This piece holds one motor and one rotor shaft of a toy quadcopter at exact gear centres. Datum: rotor axis at the body's seam, z up, x toward the craft's middle.

The motor, 7 × 20 mm, stands shaft down at x 11.25 with its front face at z −5.5. It is pushed in from above with a 4.1 mm pinion already on its shaft; its leads leave at the top. The rotor shaft runs in two bronze bushes, 4 mm outside and 2 mm long, whose outer faces lie at z 15.7 and −6.0. A gear turns below z −7.8, its hub below −6.4.

The body offers 1.4 mm pins at y ±12.5, where its two halves close to 1.16 mm and its walls stand 28.3 mm apart. It also offers 1.4 mm screws at x 16.7, y ±6.7, with seats at z −1.2 and 0. Rotor torque peaks at 6 mN m and thrust at 0.44 N. Volume is 800,000 a year.

Gear centres depend on one piece, so motor sleeve and bush tower are moulded together. Acetal takes the lasting strain of press fits: 0.08 mm on the 7 mm can is 1.2 %, and 0.04 mm on a bush is 1 %.

The can is gripped by a plain land 3 mm long at the bottom, against a shoulder. Above it the bore has draft, three tapered ribs and a 1.8 mm slit, which lets the sleeve spring and gives room for the leads. A 4.6 mm hole passes the pinion.

The ribs rise out of the bore just above the land, flush with it at 3.46 mm from the motor's axis, and open to 3.48 mm at the sleeve's mouth. So the core draws upward past them, and they squeeze the can by no more than the land's 0.04 mm a side. Ribs that stood at 3.46 mm at the mouth and had the usual 0.6° of draft down to z 0.5 would end there at 3.33 mm. They would overhang the bore below by 0.16 mm, catch the core and squeeze the can by 0.17 mm a side. The ribs' draft is only 0.07° and the land has none, so the core is polished along its draw.

The tower is 6 mm across at the plate and has a bush seat at each end. The bushes stand 0.2 mm proud, so bronze takes the thrust.

A 1.2 mm plate carries four ears. The two on the pins are nipped by 0.04 mm between the body's halves, and the two behind the motor are screwed, so the drive cannot rock. The ears span 28 mm, 0.15 mm clear of each wall. A rib along the pinned ears and a web between sleeve and tower stiffen it.

The part in CadQuery (millimetres):

```python
"""Carrier.

The origin is the brief's, but x runs outward, away from the craft's middle: the motor stands at x = -11.25.
ROTOR_U and the first figure of each screw count outward from the craft's middle.
"""

import math
import cadquery as cq

ROTOR_U = 115
WALL = 0.9
DRAFT = 0.6
CLEAR_D = 1.6
CARRIER_SCREWS = [(98.3, 6.7, 110), (98.3, -6.7, -110)]  # shell screws that also clamp the carrier's two tail ears
MODULE = 0.3
GEAR_TEETH = 64
PINION_TEETH = 11
CENTRES = MODULE * (GEAR_TEETH + PINION_TEETH) / 2
MOTOR_D = 7
MOTOR_Z = -5.5
MOTOR_PRESS = 0.08
BUSH_D = 4
BUSH_L = 2
BUSH_PROUD = 0.2
TOWER_D, TOWER_BORE, TOWER_BOTTOM, TOWER_TOP = 6, 3.4, -5.8, 15.5
SLEEVE_TOP, SLEEVE_WALL, SLEEVE_SLIT, SLEEVE_GRIP, PINION_WAY_D = 12.5, 0.8, 1.8, 3, 4.6
CARRIER_WINDOW = (-9.8, -4.2, 7.3, 10.3)  # x from, x to, z from, z to
EAR_V = 12.5
EAR_D = 3.6
EAR_T = 1.2
EAR_RIB = 2.6
PIN_D = 1.4
PIN_PLAY = 0.25
TAIL_EAR_D = 3.4
EAR_SPAN = 28
PRESS = 0.04


def tan(degrees):
    return math.tan(math.radians(degrees))


def pin(x, y, d, tip, root, draft=DRAFT):
    """A round pin or hole along z, d across at its tip and wider toward its root."""
    plane = cq.Plane(origin=(x, y, tip), xDir=(0.6, 0.8, 0), normal=(0, 0, root - tip))
    length = abs(root - tip)
    if draft:
        solid = cq.Solid.makeCone(d / 2, d / 2 + length * tan(draft), length)
    else:
        solid = cq.Solid.makeCylinder(d / 2, length)
    return cq.Workplane(obj=solid.moved(cq.Location(plane)))


def block(x0, x1, y0, y1, tip, root, draft=DRAFT):
    """A rib or pocket along z, of these sizes at its tip and wider toward its root."""
    grow = abs(root - tip) * tan(draft)
    return (
        cq.Workplane("XY", origin=((x0 + x1) / 2, (y0 + y1) / 2, tip))
        .rect(x1 - x0, y1 - y0)
        .workplane(offset=root - tip)
        .rect(x1 - x0 + 2 * grow, y1 - y0 + 2 * grow)
        .loft(ruled=True)
    )


def rib(x0, x1, *corners):
    """A plate between two values of x, with these corners in y and z."""
    return cq.Workplane("YZ", origin=(x0, 0, 0)).polyline(corners).close().extrude(x1 - x0)


def carrier_window():
    """Room for one of the two side cores that open the sleeve beside the tower."""
    x0, x1, z0, z1 = CARRIER_WINDOW
    return block(x0, x1, -z1, -z0, 0, MOTOR_D, 1).rotate((0, 0, 0), (1, 0, 0), -90)


def motor_seat():
    """A plain land that grips the can, and above it a drafted bore with three tapered ribs."""
    land, grip = MOTOR_Z + SLEEVE_GRIP, MOTOR_D - MOTOR_PRESS
    # the ribs rise out of the bore just above the land and open toward the mouth, so that the core draws upward
    corners = [(grip / 2 + 0.002, land), (grip, land), (grip, SLEEVE_TOP), (grip / 2 + 0.02, SLEEVE_TOP)]
    seat = pin(-CENTRES, 0, grip, MOTOR_Z, land, 0).union(pin(-CENTRES, 0, grip, land, SLEEVE_TOP))
    for angle in (-90, 30, 150):
        seat = seat.cut(rib(-0.3, 0.3, *corners).rotate((0, 0, 0), (0, 0, 1), angle).translate((-CENTRES, 0, 0)))
    return seat


def make_carrier():
    sleeve_d, floor = MOTOR_D + 2 * SLEEVE_WALL, MOTOR_Z - WALL
    # plate with two pinned ears beside the rotor and two screwed ones behind the motor
    carrier = (
        cq.Workplane("XY", origin=(0, 0, -EAR_T))
        .slot2D(EAR_SPAN, EAR_D, 90)
        .extrude(EAR_T)
        .polyline([(0, EAR_V - 7), (-CENTRES, sleeve_d / 2 - 2), (-CENTRES, 2 - sleeve_d / 2), (0, 7 - EAR_V)])
        .close()
        .extrude(EAR_T)
    )
    for u, v, _ in CARRIER_SCREWS:
        x = u - ROTOR_U
        carrier = (
            carrier.pushPoints([((x - CENTRES) / 2, v / 2)])
            .slot2D(math.hypot(x + CENTRES, v) + TAIL_EAR_D, TAIL_EAR_D, math.degrees(math.atan2(v, x + CENTRES)))
            .extrude(EAR_T)
        )
    carrier = (
        carrier.pushPoints([(0, -EAR_V), (0, EAR_V)])
        .circle((PIN_D + PIN_PLAY) / 2)
        .cutBlind(EAR_T)
        .pushPoints([(u - ROTOR_U, v) for u, v, _ in CARRIER_SCREWS])
        .circle(CLEAR_D / 2)
        .cutBlind(EAR_T)
    )
    for end in (TOWER_TOP, TOWER_BOTTOM):
        carrier = carrier.union(pin(0, 0, TOWER_D - 2 * abs(end) * tan(0.9), end, 0, 0.9))
    for end in (SLEEVE_TOP, floor):
        carrier = carrier.union(pin(-CENTRES, 0, sleeve_d + 2 * (SLEEVE_TOP - abs(end)) * tan(DRAFT), end, 0))
    carrier = (
        carrier.union(block(-0.55, 0.55, 2.2 - EAR_V, EAR_V - 2.2, EAR_RIB, 0))  # rib along the ears
        .union(block(-CENTRES, 0, -0.45, 0.45, SLEEVE_TOP, 0))  # web between sleeve and tower
        .cut(motor_seat())
        .cut(pin(-CENTRES, 0, PINION_WAY_D, floor, MOTOR_Z, 0))
        .cut(pin(-CENTRES, 0, MOTOR_D, SLEEVE_TOP - 0.7, SLEEVE_TOP, 25))  # lead-in
        .cut(block(-CENTRES - MOTOR_D, -CENTRES, -SLEEVE_SLIT / 2, SLEEVE_SLIT / 2, 0, SLEEVE_TOP))  # slit for spring and leads
    )
    for end in (TOWER_TOP, TOWER_BOTTOM):
        way = math.copysign(1, end)
        carrier = (
            carrier.cut(pin(0, 0, TOWER_BORE, 0, end))
            .cut(pin(0, 0, BUSH_D - PRESS, end - way * (BUSH_L - BUSH_PROUD), end, 0))
            .cut(pin(0, 0, BUSH_D - PRESS, end - way * 0.3, end, 20))
        )
    return carrier.cut(carrier_window()).cut(carrier_window().mirror("XZ"))


result = make_carrier()
```
